- Holds the three cable terminals in a valve's coil plug; 200,000 a year, 220 V AC, 50 °C.
- Datum: plug axis, z up from the foot.
- Blades 2.8 x 0.5 mm enter 4.7 mm from the axis at -y, +y and +x (earth), reaching z 5.5, 5.5 and 7. No other turn may fit.
- Clamps, z 8.75 to 12.25: line x -5.3 to 1.2, y -5.7 to -2.7; neutral mirrored in y; earth x 2.7 to 5.7, y -2.5 to 4.
- A 2.4 x 0.3 mm spring strip on each clamp's outer face hangs to z 1.4 and pushes its blade inward with 3 N.
- Cover: 13.2 mm square inside, 0.5° draft, boss at z 19.1, recesses 0.25 deep at z 2 in both x walls. Wiring needs the block out.
- M3 screw on the axis, 0.25 Nm.
- Lamp board at z 13.7, slotted 5.15 mm round the axis. The lamp's joints reach 0.8 mm below it at x 2.6 and 5.1, y -4.7.
- Wires enter the clamps from above, in 2 mm holes at x -2.3, y -4.2 and 4.2, and at x 4.2, y 1 (earth). The terminal screws are at the clamps' -x ends, the earth's at its +y end.

One moulding in flame-retardant PA6-GF30 separates and holds the three terminals. Its pockets open outward, so a slide can form each one.

Three sides of the foot have blade slots, flared at the mouth. The -x side is shut, so a plug turned wrongly stops at least 5.5 mm short. A wall 0.05 mm behind each blade takes the contact's 3 N.

The clamps slide in from the side, and a rib under each is heat staked into a lip. At least 1 mm of nylon parts them from the screw hole. A 5 mm chimney carries that hole past the lamp board to the cover's boss. It also bears the screw's pull: at most 0.25 Nm / (0.2 x 3 mm) = 420 N, on about 10 mm², is 40 MPa.

Barbs on the x sides catch 0.25 mm in the cover. A long ramp leads them in, and their 45 degree backs let go when a screwdriver prises at the slot in the shut side. Corner hollows keep the outer walls near 1.1 mm up to z 7.6. Above that, the +x, -y corner would be a solid lump of about 5 x 3.8 x 5 mm, which may sink or hold voids. So it is cored from above through the floor of the lamp joints' recess, 2.8 x 1.5 mm and down to z 8.7. This leaves walls of 1 to 1.4 mm round the core, and 1.1 mm between it and the hollow below.

The part in build123d (millimetres):

```python
"""Terminal block. The fourth side is shut underneath, so the plug fits one way only. The chimney keeps the plug screw from the live parts,
and takes its pull. A rib under each clamp is heat staked up into a lip."""

from math import radians, tan
from build123d import *

DRAFT = 0.5
BLADE_AT = 4.7
BLADE_T = 0.5
COVER_H = 23.5
COVER_WALL = 1.2
WELL_DEPTH = 3.2
PLUG_HOLE = 3.3
BLOCK_W, BLOCK_H, BLOCK_FLOOR, CHIMNEY_D, SOCKET_W, SOCKET_TOP = 13, 13.7, 1.2, 5, 3.2, 7.6
CORING_AT, CORING_W, CORING_DEPTH, SOCKET_Y = 4.1, 2.6, 10.7, BLADE_T / 2 + 0.05 - BLADE_AT
BARB, BARB_W, BARB_Z, BARB_BACK, BARB_RAMP, PRY_SLOT = 0.4, 6, 2, 0.4, 1.6, (1, 3.2, 1.5)
CLAMP_L, CLAMP_W, CLAMP_H, CLAMP_X, EARTH_CLAMP_Y, CLAMP_Z, WIRE_AT, WIRE_HOLE = 6.5, 3, 3.5, -5.3, 4, 10.5, 3, 2
CONTACT_W = 2.4
CONTACT_Y = 5.7
CLAMP_Y = CONTACT_Y - CLAMP_W / 2
POLES = [Rot(0, 0, a) for a in (0, 180, 90)]  # line, neutral, earth
CLAMPS = [Pos(CLAMP_X, -CLAMP_Y, CLAMP_Z), Pos(CLAMP_X, CLAMP_Y, CLAMP_Z), Pos(CLAMP_Y, EARTH_CLAMP_Y, CLAMP_Z) * Rot(0, 0, -90)]
LED_AT = 4.7
LEAD_PITCH = 2.54
LEAD_STEP = 0.85
CUT = Mode.SUBTRACT


def turned(section):
    """A round shape from its half section, given as (diameter, z)."""
    with BuildPart() as p:
        with BuildSketch(Plane.XZ):
            with BuildLine():
                Polyline([(d / 2, z) for d, z in dict.fromkeys(section)], close=True)
            make_face()
        revolve(axis=Axis.Z)
    return p.part


def cored(d, length):
    """A moulded hole that widens from z = 0 upward."""
    return turned([(0, 0), (d, 0), (d + 2 * length * tan(radians(DRAFT)), length), (0, length)])


def drafted(plane, width, height, radius, depth, angle):
    """A rounded block that narrows away from its plane."""
    with BuildPart() as p:
        with BuildSketch():
            RectangleRounded(width, height, radius)
        extrude(amount=depth)
        draft(p.faces() - p.faces().filter_by(Plane.XY), Plane.XY, angle if depth > 0 else -angle)
    return plane * p.part


def barbs(width):
    """Two opposite catches of the terminal block: a long ramp leads them in, and a short one holds until they are prised."""
    root = BLOCK_W / 2 - 0.07
    side = [(root, BARB_Z - BARB_BACK), (root + BARB, BARB_Z), (root, BARB_Z + BARB_RAMP)]
    with BuildPart() as p:
        with BuildSketch(Plane.XZ):
            Polygon(*side, *[(-x, z) for x, z in reversed(side)], align=None)
        extrude(amount=width / 2, both=True)
    return p.part


staked = True  # lips as they are after assembly; False gives the block as moulded, with its pockets open for the clamps

front, end = (Align.CENTER, Align.MAX, Align.MIN), (Align.MAX, Align.CENTER, Align.MIN)
with BuildPart() as socket:  # blade slot, room for the knee, bed of the strip
    add(drafted(Plane((0, SOCKET_Y - 0.5, BLOCK_FLOOR)), SOCKET_W, 1, 0.1, -BLOCK_FLOOR, -10))
    with Locations((0, SOCKET_Y, BLOCK_FLOOR)):
        Box(SOCKET_W, 3, SOCKET_TOP - BLOCK_FLOOR, align=front)
    with Locations((0, -CONTACT_Y, BLOCK_FLOOR)):
        Box(CONTACT_W + 0.2, 1, BLOCK_H, align=front)
with BuildPart() as p:
    add([drafted(Plane.XY, BLOCK_W, BLOCK_W, 0.6, BLOCK_H, DRAFT), barbs(BARB_W)])
    with BuildSketch(Plane.XY.offset(BLOCK_H)):
        Circle(CHIMNEY_D / 2)
    extrude(amount=COVER_H - WELL_DEPTH - COVER_WALL - BLOCK_H, taper=DRAFT)
    add(Pos(0, 0, COVER_H) * Rot(180, 0, 0) * cored(PLUG_HOLE - 0.2, COVER_H), mode=CUT)
    with Locations(POLES):
        add(socket.part, mode=CUT)
    for clamp, out in zip(CLAMPS, (-1, 1, 1)):
        with Locations(clamp * Pos(CLAMP_L + 0.1, out, -CLAMP_H / 2)):
            Box(BLOCK_W, CLAMP_W + 2, CLAMP_H + 0.1, align=end, mode=CUT)
            Box(CLAMP_L - WIRE_AT + WIRE_HOLE / 2 + 0.3, CLAMP_W + 2, BLOCK_H, align=end, mode=CUT)
        proud, up = (0.2, 0.25) if staked else (0.9, -0.25)
        with Locations(clamp * Pos(WIRE_AT / 2, out * (CLAMP_W / 2 + proud), up - CLAMP_H / 2)):
            Box(2.2, 0.4, 0.5)
    for place in GridLocations(2 * CORING_AT, 2 * CORING_AT, 2, 2):
        add(drafted(Plane(place), CORING_W, CORING_W, 0.6, SOCKET_TOP, 1), mode=CUT)
    add(drafted(Plane((-CORING_AT, 0, BLOCK_H)), CORING_W, SOCKET_W, 0.6, -CORING_DEPTH, 1), mode=CUT)
    add(drafted(Plane((LED_AT - LEAD_STEP, -LED_AT, BLOCK_H)), LEAD_PITCH + 1.4, 1.6, 0.7, -1.2, 1), mode=CUT)  # room for the lamp's joints
    add(drafted(Plane((LED_AT - LEAD_STEP, -LED_AT, BLOCK_H)), 2.8, 1.5, 0.5, -5, 1), mode=CUT)  # cores the corner under them
    depth, width, height = PRY_SLOT
    add(drafted(Plane((-BLOCK_W / 2, 0, 0)), 2 * depth, width, 0.3, height, 1), mode=CUT)

result = p.part
```
